- Takes a belt's drive to the hollow input of a robot's forearm reducer, while cables pass through its middle.
- Datum: the input's end face; lengths run away from the reducer.
- Input: 42 mm outside, 29 mm bore, six M3 threads on a 35.5 mm circle.
- Belt: HTD 5M, 9 mm wide, centred at 88 mm. The motor's pulley has 28 teeth, lies 64 mm to the side and turns 1.5 times as fast. Its only flange is on the side away from the reducer.
- A 6810 bearing (50 × 65 × 7) carries the far end, from 96.5 to 103.5 mm.
- Standing still inside: a 27 mm cable liner all the way, and a 38 mm sleeve over the last 16 mm.
- Standing still outside: a guard of 76 mm bore.
- 2 N m at the peak, 3,270 rpm. 300 a year.

At 1.5 to 1 the tube needs 42 teeth, 65.7 mm across. I make pulley and tube in one piece, turned from 6061 and grooved on the mill. The torque is only 2 N m, so a light 3.5 mm wall is ample and keeps the inertia low.

At the reducer, a rim 3 mm deep fits over the input's 42 mm, and a 6 mm web takes the six M3 screws. The web's hole is 29 mm, 1 mm clear of the liner all round. From there on the bore is 43 mm. That lets the screw heads and their key in from the far end, and clears the fixed sleeve by 2.5 mm.

The toothed part is 11 mm wide for the 9 mm belt. It has one flange, toward the reducer, and the motor's pulley guards the other edge; the open side lets the cutter out. The flange, 70.7 mm across, clears the guard by 2.6 mm. A shoulder behind the teeth locates the bearing.

The part in FreeCAD (millimetres):

```python
"""Drive tube."""

import math

import FreeCAD as App
import Part
from FreeCAD import Vector

LEAD = 0.5
CLEAR = {3: 3.4, 4: 4.5, 5: 5.5, 6: 6.6, 8: 9, 10: 11, 12: 13.5}  # clearance holes
SLIP = 0.04
TIGHT = 0.02
# the hollow input shaft of a reducer
J4_INPUT_D, J4_INPUT_END, J4_INPUT_BORE, J4_INPUT_CIRCLE, J4_INPUT_SCREW = 42, 33.5, 29, 35.5, 3
B6810_BORE, B6810_WIDTH = 50, 7
BOX_REAR = 90
J4_SEAT_X = -40
BELT_PITCH = 5
BELT_PLD = 0.572
PULLEY_FACE = 11
TUBE_TEETH = 42
PULLEY_RIM = 1.5
J4_BELT_X = 81.5
GROOVE_DEPTH, GROOVE_R, GROOVE_FLARE, GROOVE_TIP = 2.2, 1.6, 6, 0.5  # HTD 5M groove: depth, bottom radius, flank angle, tip radius
Z = Vector(0, 0, 1)


def polar(r, angle):
    return Vector(r * math.cos(math.radians(angle)), r * math.sin(math.radians(angle)), 0)


def turned(profile):
    """Revolves corners (r, z) about the z axis."""
    points = [Vector(r, 0, z) for r, z in profile]
    return Part.Face(Part.makePolygon(points + points[:1])).revolve(Vector(), Z, 360)


def pulley_radius(teeth):
    return round(teeth * BELT_PITCH / (2 * math.pi) - BELT_PLD, 2)


def arc(a, b, c):
    return Part.Arc(a, b, c).toShape()


def line(a, b):
    return Part.LineSegment(a, b).toShape()


def grooved(teeth):
    """The outline of a pulley with HTD 5M grooves, the first one on +x."""
    r = pulley_radius(teeth)
    along, out = polar(1, GROOVE_FLARE), polar(1, GROOVE_FLARE + 90)  # a flank's direction and its normal, into the tooth
    centre = Vector(r - GROOVE_DEPTH + GROOVE_R, 0, 0)
    root = centre + out * GROOVE_R  # where the bottom meets the flank

    # the tip's rounding touches both the flank and the pulley's outside
    h = root.dot(out) + GROOVE_TIP
    tip = out * h + along * math.sqrt((r - GROOVE_TIP) ** 2 - h ** 2)
    flank_end = tip - out * GROOVE_TIP
    radial = tip * (1 / tip.Length)
    land = radial * r
    middle = tip + (radial - out).normalize() * GROOVE_TIP

    def across(p):
        return Vector(p.x, -p.y, 0)

    next_land = polar(r, 360 / teeth - math.degrees(math.atan2(land.y, land.x)))
    groove = [
        arc(across(land), across(middle), across(flank_end)),
        line(across(flank_end), across(root)),
        arc(across(root), Vector(r - GROOVE_DEPTH, 0, 0), root),
        line(root, flank_end),
        arc(flank_end, middle, land),
        arc(land, polar(r, 180 / teeth), next_land),
    ]
    return Part.Wire([edge.rotated(Vector(), Z, 360 * k / teeth) for k in range(teeth) for edge in groove])


TUBE_X, TUBE_BORE, TUBE_WEB = J4_SEAT_X + J4_INPUT_END, 43, 6

outer, teeth, pilot, hole = B6810_BORE / 2, pulley_radius(TUBE_TEETH), (J4_INPUT_D + SLIP) / 2, J4_INPUT_BORE / 2
top, seat = J4_BELT_X + PULLEY_FACE / 2 - TUBE_X, BOX_REAR - TUBE_X
rim, end = top - PULLEY_FACE, seat + B6810_WIDTH

tube = turned([
    (hole, 0), (pilot, 0),
    (pilot, -3 + LEAD), (pilot + LEAD, -3),
    (outer - LEAD, -3), (outer, -3 + LEAD),
    (outer, rim - PULLEY_RIM), (teeth + 2.5, rim - PULLEY_RIM), (teeth + 2.5, rim),
    (outer + 2, rim), (outer + 2, seat), (outer + TIGHT / 2, seat),
    (outer + TIGHT / 2, end - LEAD), (outer + TIGHT / 2 - LEAD, end),
    (TUBE_BORE / 2, end), (TUBE_BORE / 2, TUBE_WEB), (hole, TUBE_WEB),
])

# the toothed ring reaches into the tube's wall
pulley = Part.Face(grooved(TUBE_TEETH)).extrude(Vector(0, 0, PULLEY_FACE))
pulley.translate(Vector(0, 0, rim))
pulley = pulley.cut(Part.makeCylinder(outer, PULLEY_FACE + 2, Vector(0, 0, rim - 1)))
tube = tube.fuse(pulley).removeSplitter()

screws = [
    Part.makeCylinder(CLEAR[J4_INPUT_SCREW] / 2, TUBE_WEB, polar(J4_INPUT_CIRCLE / 2, 360 * k / 6))
    for k in range(6)
]
tube = tube.cut(screws)

result = tube
Part.show(result)
```
